Left wall of an indoor cabinet, 2,413 high and 419 deep; 150 a year. x runs forward from mid-depth, y inward from the outer face, z up from the floor.

Door hinges: M5, front, y 19, z 190/1047/1399/2261, each adjustable. Door's foam: y 28–38.
Back: M6, y 22, z 96.5–2316.5 every 370. A plate behind reaches y 47; leave 10 clear.
Roof, floor: 3 mm steel tabs, 16 wide, x ±119, ±152.
Rails: M5, x ±63.5, z 248/548/898/1246/1293/1593/1943/2299.
Saddles: 6 mm rivets, x ±133, z 75/365/748/1127/1251/1630/2013/2293.
Tie bridges: two 13 × 3 tabs, 51 apart, x 0, z 716/1303/1462/1896.
Next panel: 12 mm holes, x 189, z 115/790/1620/2197; x −190, z 126/885/1533/2363.
Wireway: 128 × 63, x −15, z 2369; cover screws M5, 156 apart.

Door: 60 kg, 0.43 m out; 100 N on its open edge puts about 520 N on the hinges.

This wall needs 66 holes, slots and notches, so it is one laser-cut sheet of 3 mm S235. Folding both long edges inward makes the posts from the same piece, and the steel welds to roof and floor.

The front flange is 45 wide: the hinge line lies at 19, the door's foam ends at 38, and 7 mm remain. The rear flange is only 35. At 45 it would pass the plate on the back with 2 mm instead of 12.

The door's weight pulls the top hinge with 60 × 9.81 × 0.43 / 2.07 = 122 N; the 520 N at the door's stop is the larger load. The hinge holes are 6.6 mm for M5, so each hinge can shift 0.8 mm to line up with the others.

Seven 8.7 mm holes in the rear flange take clinch nuts, so nobody has to hold nuts inside while the back is screwed on. Notches and slots are 0.4 mm larger than their tabs, which hold the parts in place for welding.

The model, in CadQuery:

```python
"""Left side."""

import cadquery as cq

WIDTH, HEIGHT, DEPTH = 914, 2413, 419
SHEET, BEND = 3, 3
FLANGE = 45
REAR_FLANGE = 35
BACK_SCREW_LINE = 22
BACK_SCREW_PITCH = 370
BACK_SCREWS = ([(hand * (WIDTH / 2 - BACK_SCREW_LINE), HEIGHT / 2 + k * BACK_SCREW_PITCH) for hand in (-1, 1) for k in range(-3, 4)]
               + [(hand * BACK_SCREW_PITCH / 2, BACK_SCREW_LINE) for hand in (-1, 1)])
TAB, TAB_PLAY, ROOF_TABS, FLOOR_TABS = 16, 0.4, 238, 304  # locating tabs: width, play and spacings
JOINING_HOLE = 12
JOINING_HOLES = [(189, z) for z in (115, 790, 1620, 2197)] + [(-190, z) for z in (126, 885, 1533, 2363)]
WINDOW, WINDOW_AT, WINDOW_SCREWS = (128, 63), (-15, 2369), 156
TIE_BRIDGE_TAB = 13
TIE_BRIDGE_TABS = 51
TIE_BRIDGE_ROWS = (716, 1303, 1462, 1896)
SADDLE_COLUMN = 133
SADDLE_HOLE = 6.2
SADDLE_ROWS = (75, 365, 748, 1127, 1251, 1630, 2013, 2293)
RAIL_COLUMN = 63.5
RAIL_SCREW_ROWS = (248, 548, 898, 1246, 1293, 1593, 1943, 2299)
DOOR_WIDTH = 858
HINGE_REACH = 9  # from the pin to the face that a knuckle is screwed to
HINGE_Y = -DOOR_WIDTH / 2 - HINGE_REACH
HINGE_ROWS = (190, 1047, 1399, 2261)
POST_HOLE = 6.6  # for M5: each hinge finds its own place on the post
CLINCH_SHANK = (8.7, 0.9)
CLEAR = {3: 3.4, 4: 4.5, 5: 5.5, 6: 6.6, 8: 9, 12: 13.5}


def pair(centres, spacing):
    """Two places side by side about each centre."""
    return [(u + side * spacing / 2, v) for u, v in centres for side in (-1, 1)]


edge = DEPTH / 2
sheet = (
    cq.Workplane("XY")
    .polyline([
        (edge, FLANGE), (edge, 0), (-edge, 0), (-edge, REAR_FLANGE),
        (-edge + SHEET, REAR_FLANGE), (-edge + SHEET, SHEET), (edge - SHEET, SHEET), (edge - SHEET, FLANGE),
    ])
    .close()
    .extrude(HEIGHT)
)
sheet = sheet.edges("|Z").filter(lambda e: abs(e.Center().y - SHEET) < 0.01).fillet(BEND)
sheet = sheet.edges("|Z and <Y").fillet(BEND + SHEET)

openings = (
    cq.Workplane("XZ")
    .pushPoints(JOINING_HOLES)
    .circle(JOINING_HOLE / 2)
    .pushPoints(pair([(0, z) for z in SADDLE_ROWS], 2 * SADDLE_COLUMN))
    .circle(SADDLE_HOLE / 2)
    .pushPoints(pair([(0, z) for z in RAIL_SCREW_ROWS], 2 * RAIL_COLUMN) + pair([WINDOW_AT], WINDOW_SCREWS))
    .circle(CLEAR[5] / 2)
    .pushPoints(pair([(0, HEIGHT)], ROOF_TABS) + pair([(0, 0)], FLOOR_TABS))
    .rect(TAB + TAB_PLAY, 2 * SHEET)
    .pushPoints([(0, z + side * TIE_BRIDGE_TABS / 2) for z in TIE_BRIDGE_ROWS for side in (-1, 1)])
    .rect(SHEET + TAB_PLAY, TIE_BRIDGE_TAB + TAB_PLAY)
    .extrude(-SHEET)
)
window = cq.Workplane("XZ").center(*WINDOW_AT).rect(*WINDOW).extrude(-SHEET).edges("|Y").fillet(1.5)

back_screws = (
    cq.Workplane("YZ")
    .workplane(offset=-DEPTH / 2)
    .pushPoints([(y + WIDTH / 2, z) for y, z in BACK_SCREWS if y < FLANGE - WIDTH / 2])
    .circle(CLINCH_SHANK[0] / 2)
    .extrude(SHEET)
)
hinge_screws = (
    cq.Workplane("YZ")
    .workplane(offset=DEPTH / 2)
    .pushPoints([(HINGE_Y + WIDTH / 2, z) for z in HINGE_ROWS])
    .circle(POST_HOLE / 2)
    .extrude(-SHEET)
)

result = sheet.cut(openings).cut(window).cut(back_screws).cut(hinge_screws)
```
